A balancing arm turns on a bearing housing that is bolted to a fixed floor pedestal. This part is the pedestal's half of that joint. Heights count from the joint face, on the column's axis.

- Below: the pedestal tube, 159 mm outside and 143 mm inside, ends under the part and is permanently joined to it.
- Above: the housing's flange, 280 mm across, lies on the joint face. Its 140 mm spigot reaches 55 mm down through the part and must centre the housing.
- Eight M16 screws on a 240 mm circle, put in from above, with nuts underneath that a spanner must reach.
- Load: 3.7 kN m of tipping moment from any direction.
- The joint face must be flat and square to the tube once the two are joined.
- Workshop air, damp and oily.
- 80 a year.

The tipping moment sets the thickness. The most loaded screw pulls with 4 × 3.7 / (8 × 0.24) = 7.7 kN, 40.5 mm outside the tube. At the tube, each screw has a strip about 62 mm wide. In 18 mm plate that gives 312 N m on 3.37 cm³, or 93 MPa, which S235 carries.

The ring is laser-cut, turned and drilled. Welding pulls a flange out of flat, so its face and bore are finished after it is on the tube.

The bore is 140.3 mm, which centres the spigot with 0.3 mm of play. A 1 mm chamfer on the joint side leads it in. The bore is smaller than the tube's, so the ring covers the whole tube wall.

The outside matches the housing's flange at 280 mm. That leaves 11 mm of steel outside the 17.5 mm holes and a full seat for the nuts.

The part in build123d (millimetres):

```python
"""Pedestal flange, drawn upside down: z = 0 on the joint face, +z down to the pedestal tube."""

from collections import namedtuple
from math import cos, radians, sin
from build123d import *

Thread = namedtuple("Thread", "pitch core clear head nut_af nut_h")
M = {4: Thread(0.7, 3.3, 4.5, 7, 7, 3.2), 5: Thread(0.8, 4.2, 5.5, 8.5, 8, 4.7), 6: Thread(1, 5, 6.6, 10, 10, 5.2),
     8: Thread(1.25, 6.8, 9, 13, 13, 6.8), 10: Thread(1.5, 8.5, 11, 16, 16, 8.4), 12: Thread(1.75, 10.2, 13.5, 18, 18, 10.8),
     16: Thread(2, 14, 17.5, 24, 24, 14.8)}  # ISO metric coarse
FLANGE_D = 280
FLANGE_T = 18
FLANGE_PCD = 240
FLANGE_BOLTS = 8
SPIGOT_D = 140
PILOT_PLAY = 0.3


def half_section(*corners):
    """Half section about Z. Corners are (diameter, z), or (diameter, z, chamfer)."""
    spots = [Vector(c[0] / 2, c[1]) for c in corners]
    points = []
    for k, (corner, here) in enumerate(zip(corners, spots)):
        beside = (spots[k - 1], spots[(k + 1) % len(spots)])
        points += [here + (n - here).normalized() * corner[2] for n in beside] if len(corner) == 3 else [here]
    with BuildSketch(Plane.XZ) as section:
        Polygon(*points, align=None)
    return section.sketch


def on_circle(pcd, count, start=0):
    return [(pcd / 2 * cos(radians(start + k * 360 / count)), pcd / 2 * sin(radians(start + k * 360 / count))) for k in range(count)]


seat = SPIGOT_D
bevel = 0.5

bore = seat + PILOT_PLAY
with BuildPart() as p:
    revolve(half_section((bore, 0, 1), (FLANGE_D, 0), (FLANGE_D, FLANGE_T), (bore, FLANGE_T, bevel)), Axis.Z)
    with Locations(*on_circle(FLANGE_PCD, FLANGE_BOLTS)):
        Hole(M[16].clear / 2)

result = p.part
```
